Owners open this lid over a bin to empty a floor robot's dust box. In mm from the robot's centre and the floor, the box's rim, which meets a 1 mm foam seal under the lid, is 63 high; it spans 115.5 to each side, with its front wall 66.2 behind the centre, cut back at 45 degrees from 51 left to a wall 101.2 behind, and a rear arc of 156 radius. A fixed latch housing fills the rear middle, 23 to each side and back from 136 behind. Level with the rim, a ledge 4 wide runs round this housing and a partition 1.3 thick stands 92.5 right; the seal lies on both. The hinge axis runs fore and aft, 99 right and 63.3 high, where 2 mm pins reach 7 mm in from ears 47.6 apart, centred 93.1 behind; a fixed cover starts at 102 right. At 105 left, a barb 4.6 wide and 0.9 proud on the set-back wall has its flat underside at 56.5. The bay's roof is at 66, with 4 mm corners at 116 to each side, and suction reaches 5,000 Pa. 200,000 a year.

Only 3 mm separate rim and roof. The lid is 1.8 mm thick, from 63.7 to 65.5, which squeezes the seal from 1 to 0.7 mm and leaves 0.5 mm to slide under the roof. Its outer edges are trimmed to pass the bay's rounded corners.

Suction helps it seal, but with the inlet blocked it presses on up to 14,000 mm²: 0.005 × 14,000 = 70 N. Two ribs, 2.5 mm deep, stiffen the wide part against that.

At the hinge the edge thickens into a knuckle 4.4 mm across, whose top is level with the lid. It has a blind hole at each end for the pins.

At the far end a thin loop hangs down the wall. Its lower bar, 1 mm high, lies under the barb, and a thumb tab pulls it off. The loop must bend at every emptying, which suits tough polycarbonate better than a brittle clear plastic. Moulding makes lid, knuckle and catch in one piece, at the price of side cores for the two holes and the loop.

The loop's bar reaches only 0.6 mm under the barb, so with 0.7 mm of play at the front ear a lid that lies forward wouldn't catch. The knuckle therefore ends 0.1 mm short of that ear. Behind, its outer corner would meet the inside of the box's round wall, 2 mm thick, before its end met the ear. It stops 0.1 mm short of the wall, which is 0.9 mm from the ear, and is 46.6 mm long. Its holes are 2.05 mm wide. The catch, 204 mm from the hinge, can still swing forward by 0.05 × 204 / 46.6 = 0.2 mm, and 0.6 - 0.1 - 0.2 = 0.3 mm of hold remains.

To pass the barb, the loop, 1.15 mm thick and 7.2 mm long, bends by 0.6 mm: 1.5 × 1.15 × 0.6 / 7.2² = 2% strain, which polycarbonate stands time and again only without a notch. The root and the upper corners of the loop's opening therefore have a radius of 0.5 mm. At the root it fits in the 0.7 mm between lid and rim.

CAD program (CadQuery, mm):

```python
"""Box lid."""

import math
import cadquery as cq

DRAFT = 1
DEEP_DRAFT = 0.6  # on polished walls that guide or seal
BOX_R = 156
BOX_X = 115.5
BOX_Y = -66.2
LID_Z = (63.7, 65.5)
BAY_ROOF_Z = 66
BAY_CORNER = 4
STEP_X, WING_Y = -51, -101.2  # the corner that leaves room for the blower
LID_HINGE = (99, 63.3)
LID_KNUCKLE_Y = (-116, -69.4)  # 0.1 short of the box's round wall behind and of its ear in front, so that the catch meets its barb
LID_CATCH_X = -105
LID_CATCH_W = 9
LID_CATCH_Z = 56.5
LOOP_BLEND = 0.5  # at the loop's root and in the upper corners of its opening, which bend at every emptying
LATCH_COVER_HALF = 23


def slope(angle):
    return math.tan(math.radians(angle))


def block(x0, x1, y0, y1, z0, z1, draft=DRAFT):
    """A block that has its size at z0 and narrows on the way to z1 by the draft."""
    inset = abs(z1 - z0) * slope(draft)
    return (
        cq.Workplane("XY", origin=((x0 + x1) / 2, (y0 + y1) / 2, z0))
        .rect(x1 - x0, y1 - y0)
        .workplane(offset=z1 - z0)
        .rect(x1 - x0 - 2 * inset, y1 - y0 - 2 * inset)
        .loft(ruled=True)
    )


def along_x(points, x0, x1):
    """A prism of an outline in (y, z)."""
    return cq.Workplane("YZ", origin=(x0, 0, 0)).polyline(points).close().extrude(x1 - x0)


def bore(y, way, d, depth, lead):
    """The core of a hinge hole with a lead-in chamfer at its mouth y."""
    profile = [(0, -way * 0.05), (d / 2 + lead + 0.05, -way * 0.05), (d / 2, way * lead), (d / 2, way * depth), (0, way * depth)]
    return (
        cq.Workplane("XY", origin=(LID_HINGE[0], y, LID_HINGE[1]))
        .polyline(profile)
        .close()
        .revolve(360, (0, 0), (0, 1))
    )


def bay_mouth():
    """What passes under the rounded corners of the top cover's opening."""
    gap = 0.4
    return (
        cq.Workplane("XY", origin=(-116 + gap, -170, 10 + gap))
        .box(2 * (116 - gap), 110, BAY_ROOF_Z - 10 - 2 * gap, centered=False)
        .edges("|Y")
        .fillet(BAY_CORNER - gap)
    )


hinge_x, hinge_z = LID_HINGE
thickness = LID_Z[1] - LID_Z[0]
knuckle_length = LID_KNUCKLE_Y[1] - LID_KNUCKLE_Y[0]

# the lid's outline, from which the robot's round is cut
end, notch = hinge_x - 4.3, LATCH_COVER_HALF + 0.3
wing_x = STEP_X + WING_Y - BOX_Y
lid = (
    cq.Workplane("XY", origin=(0, 0, LID_Z[0]))
    .polyline([
        (-BOX_X, -175), (-notch, -175), (-notch, -135.7), (notch, -135.7), (notch, -175),
        (end, -175), (end, BOX_Y), (STEP_X, BOX_Y), (wing_x, WING_Y), (-BOX_X, WING_Y),
    ])
    .close()
    .extrude(thickness)
    .edges("|Z")
    .edges(cq.selectors.BoxSelector((wing_x - 1, WING_Y - 1, LID_Z[0] - 1), (STEP_X + 1, BOX_Y + 1, LID_Z[1] + 1)))
    .fillet(3)
    .intersect(cq.Workplane("XY", origin=(0, 0, LID_Z[0] - 1)).circle(BOX_R).extrude(thickness + 2))
)

# hinge knuckle
lid = lid.union(
    cq.Workplane("XY", origin=(hinge_x - 6, LID_KNUCKLE_Y[0], LID_Z[0]))
    .box(6, knuckle_length, thickness, centered=False)
)
lid = lid.union(
    cq.Workplane("XZ", origin=(hinge_x, LID_KNUCKLE_Y[1], hinge_z))
    .circle(LID_Z[1] - hinge_z)
    .extrude(knuckle_length)
)

# ribs
for y in (-86, -112):
    lid = lid.union(block(-28, 84, y - 0.6, y + 0.6, LID_Z[0] + 0.5, LID_Z[0] - 2.5))

# catch loop and its tab
lean, root_z = (LID_Z[0] - LID_CATCH_Z + 1) * slope(DEEP_DRAFT), LID_Z[0] + 0.02  # the root's radius runs out in the lid's underside
loop = (
    along_x(
        [
            (WING_Y - 1, LID_Z[1]), (WING_Y - 1, root_z), (WING_Y + 0.2, root_z), (WING_Y + 0.2 + lean, LID_CATCH_Z - 1),
            (WING_Y + 1.35 - lean, LID_CATCH_Z - 1), (WING_Y + 1.35, LID_Z[0]), (WING_Y + 1.35, LID_Z[1]),
        ],
        LID_CATCH_X - 6,
        LID_CATCH_X + 6,
    )
    .edges("|X")
    .edges(cq.selectors.NearestToPointSelector((LID_CATCH_X, WING_Y + 0.2, root_z)))
    .fillet(LOOP_BLEND)
    .intersect(
        block(LID_CATCH_X - LID_CATCH_W / 2, LID_CATCH_X + LID_CATCH_W / 2, WING_Y - 2, WING_Y + 2, BAY_ROOF_Z, LID_CATCH_Z - 2, DEEP_DRAFT)
    )
)
opening = (
    cq.Workplane("XY", origin=(LID_CATCH_X - 2.7, WING_Y, LID_CATCH_Z))
    .box(5.4, 2, 3, centered=False)
    .edges("|Y and >Z")
    .fillet(LOOP_BLEND)
)
tab = [(WING_Y + y, LID_CATCH_Z - z) for y, z in ((0.3, 0.5), (0.3, 1.6), (4.2, 3), (4.6, 1.8), (1.3, 0.5))]
lid = lid.union(loop.cut(opening))
lid = lid.union(along_x(tab, LID_CATCH_X - LID_CATCH_W / 2 - 2, LID_CATCH_X + LID_CATCH_W / 2 + 2))

lid = lid.intersect(bay_mouth())
for y, way in zip(LID_KNUCKLE_Y, (1, -1)):
    lid = lid.cut(bore(y, way, 2.05, 9, 0.2))

result = lid
```
